Two posts tie the bottom plate of a quadcopter to its top plate just behind the camera, and this is one of them. The plates' facing surfaces are 31.5 mm apart. From below, an M3 x 8 screw comes through 2.5 mm of plate; from above, an M3 x 10 screw comes through 4 mm of plate and spacer. A side panel's sleeve with a 5.4 mm bore slides over the post. Each screw clamps with about 500 N, and an action camera above adds up to 10 N in a full-throttle climb. The craft vibrates and flies in dry weather. With two in each craft, the yearly need is 4,000.

The post is a plain round bar with a thread at each end, so it is cut and turned from 6061-T6. Steel would add mass without need.

The length is 31.5 mm to match the gap between the plates. A 5 mm diameter slides into the panel's 5.4 mm sleeve with 0.2 mm all round. It leaves a 1 mm wall outside the M3 thread. There the section is 12.6 mm², so 500 N of clamp load gives about 40 MPa.

The screws reach 5.5 mm in from below and 6 mm from above. Threads 7.5 mm deep take both without bottoming, and the tap drill runs 1.5 mm further. The middle 13.5 mm stays solid. Both ends have 0.2 mm chamfers, which help the sleeve on.

The part in CadQuery (millimetres):

```python
"""Long standoff."""

import cadquery as cq

FOOT_H = 10
ARM_T = 5
PLATE_T = 2.5
BAY_H = 24
ARM_TOP = FOOT_H + ARM_T
DECK_Z = ARM_TOP + PLATE_T
TOP_Z = DECK_Z + BAY_H
POST_D, POST_THREAD = 5, 7.5
length = TOP_Z - FOOT_H

part = cq.Workplane("XY").circle(POST_D / 2).extrude(length)
part = part.edges("%CIRCLE").chamfer(0.2)
for end in (">Z", "<Z"):
    part = part.faces(end).workplane().hole(2 * 1.5, POST_THREAD)  # M3
    part = part.faces(end).workplane().hole(2 * 1.25, POST_THREAD + 1.5)

result = part
```
